An edge block of a twisting puzzle can roll out of its track. We need a small piece, trapped in the block, that hooks under the feet of the corner blocks on either side.

Measure from the cube's middle, out along the block's diagonal. The block is two halves that close on the plane through that diagonal. Its floor lies from 18.2 to 19.7 mm, with an opening 4.1 mm wide and 2.5 mm thick across the closing plane. Behind the floor is a pocket 6.6 mm wide, free out to 22.5 mm.

The corners' feet start 4.7 mm to either side, with undersides on an 18.2 mm sphere. They slide past when a layer beside the block turns, and should not normally touch. Stay within 9.4 mm to either side, and at least 9.4 mm from the middle along both face axes, 45 degrees from the diagonal, or crossing layers may catch.

Allow 10 N on each side, pushing inward. There is a little silicone oil. Quantity: 12 million a year.

The piece slides on other plastic when it does touch, so I make it in acetal. It is a flat T-headed shape, 2.4 mm thick, moulded lying down and parted in its middle plane.

The head is 6.2 mm wide against a 4.1 mm opening, so it can't pull through once the halves close. A 4 mm shank joins it to wings 16.4 mm from tip to tip, which reach 3.5 mm under each foot. Their outer side follows a 17.8 mm radius, 0.4 mm clear of the feet.

The wings start 14 mm from the middle. With square edges they would dip to 9.05 mm along a face axis; chamfers of 0.6 mm bring that to 9.47, within the limit, and also lead the feet over the wings.

With 10 N at the middle of the overlap, 4.45 mm from the shank, a wing about 3.7 mm deep sees roughly 10 MPa, which is little for acetal.

The model, in CadQuery:

```python
"""Anchor, trapped between the halves by its head. Origin at the cube's middle, X out along the block's diagonal, Z square to the closing plane."""

import math

import cadquery as cq

FILM = 0.1                  # play between the head and the floor
GAP = 0.4                   # between the corners' feet and the wings
UNDER_R = 18.2              # underside of the feet
ANCHOR_T, ANCHOR_FROM = 2.4, 14     # thickness, and inner side along the diagonal
WINGS, WING_R = 16.4, 0.8   # from tip to tip
SHANK, ANCHOR_HEAD, HEAD_LONG = 4, 6.2, 2
FLOOR = UNDER_R + 1.5       # the edge's floor, on which the anchor's head bears
HEAD_END = FLOOR + HEAD_LONG
LEAD = 0.3                  # half the wings' chamfer

outer_r = UNDER_R - GAP
tip_x = math.sqrt(outer_r**2 - (WINGS / 2) ** 2)    # where the arc meets the wing tips

wings = (
    cq.Workplane("XY")
    .moveTo(ANCHOR_FROM, -WINGS / 2)
    .lineTo(tip_x, -WINGS / 2)
    .threePointArc((outer_r, 0), (tip_x, WINGS / 2))
    .lineTo(ANCHOR_FROM, WINGS / 2)
    .close()
    .extrude(ANCHOR_T / 2, both=True)
    .edges("|Z")
    .fillet(WING_R)
    .faces("|Z")
    .edges()
    .chamfer(2 * LEAD)
)

shank = cq.Workplane("XY").box(2 * HEAD_LONG, SHANK, ANCHOR_T).translate((UNDER_R, 0, 0))
head = (
    cq.Workplane("XY")
    .box(HEAD_LONG - FILM, ANCHOR_HEAD, ANCHOR_T)
    .translate((HEAD_END - (HEAD_LONG - FILM) / 2, 0, 0))
)

result = wings.union(shank.union(head))
```
